- A loose bundle of leads drops on to a robot's soldering head. This bracket holds the bundle's clip, so that no pull reaches the plugs.
- The head plate's top is z = 0, and x and y count from the robot shaft's axis. The plate has M4 threads at (-35, 95) and (-22, 95).
- The clip takes one M5 screw along x. Its seat faces away from the shaft at x = -76.5, y = 95, z = 82.
- A camera on its own bracket fills the space up to y = 78, below the clip's place.
- The bundle may be tugged with 20 N in any direction.
- 1,000 a year; indoors.

The clip sits 82 mm above the plate and about 40 mm beyond the nearer screw, so an L of bent strip is the shortest way there. It is cut from 4 mm 5052 and bent once, with a 5 mm inside radius.

The strip is 18 mm wide, from y = 86 to 104, which leaves 8 mm to the camera's bracket. The bundle's middle lies 9 mm off the clip's seat, so it is 51 mm out from the nearer screw hole and 80 mm above the middle of the foot's thickness. The worst pull is aslant, square to the line between the two, with a lever of √(51² + 80²) = 95 mm. At that hole the section is 13.5 x 4 mm, and 20 N at 95 mm gives 1,900 / (13.5 x 4² / 6) = 53 MPa. That is a little over a quarter of the sheet's yield.

Two 4.5 mm holes in line along the foot keep it from turning. The clip's hole is a plain 5.5 mm with a nut behind it, because 4 mm of aluminium is little thread for a screw that is undone whenever a lead is changed. The upright ends 8 mm above that hole.

CAD program (CadQuery, mm):

```python
"""Cable bracket. The head plate's top is at z = 78 here (TOOL_TOP), not at 0; x and y are the brief's."""

import cadquery as cq

CLEAR = {3: 3.4, 4: 4.5, 5: 5.5, 6: 6.6, 8: 9, 10: 10.5}


def grid(xs, ys):
    return [(x, y) for x in xs for y in ys]


QUILL_Z = 86
CLAMP_FLANGE_T = 8
TOOL_TOP = QUILL_Z - CLAMP_FLANGE_T
BRACKET_T, BRACKET_R = 4, 5
STAY_Y = 95
STAY_W = 18
STAY_X = (-16, -74.5)
STAY_TOP = 168
HEAD_CLIP_Z = 160
STAY_FEET = grid((-35, -22), [STAY_Y])

outer_x = STAY_X[1] - BRACKET_T / 2
inner_x = STAY_X[1] + BRACKET_T / 2
foot_top = TOOL_TOP + BRACKET_T

stay = (
    cq.Workplane("XZ", origin=(0, STAY_Y, 0))
    .polyline(
        [
            (STAY_X[0], TOOL_TOP),
            (outer_x, TOOL_TOP),
            (outer_x, STAY_TOP),
            (inner_x, STAY_TOP),
            (inner_x, foot_top),
            (STAY_X[0], foot_top),
        ]
    )
    .close()
    .extrude(STAY_W / 2, both=True)
    .edges(cq.selectors.NearestToPointSelector((outer_x, STAY_Y, TOOL_TOP)))
    .fillet(BRACKET_R + BRACKET_T)
    .edges(cq.selectors.NearestToPointSelector((inner_x, STAY_Y, foot_top)))
    .fillet(BRACKET_R)
)

foot_holes = (
    cq.Workplane("XY", origin=(0, 0, TOOL_TOP))
    .pushPoints(STAY_FEET)
    .circle(CLEAR[4] / 2)
    .extrude(BRACKET_T)
)
clip_hole = (
    cq.Workplane("YZ", origin=(STAY_X[1] - BRACKET_T, STAY_Y, HEAD_CLIP_Z))
    .circle(CLEAR[5] / 2)
    .extrude(2 * BRACKET_T)
)

result = stay.cut(foot_holes).cut(clip_hole)
```
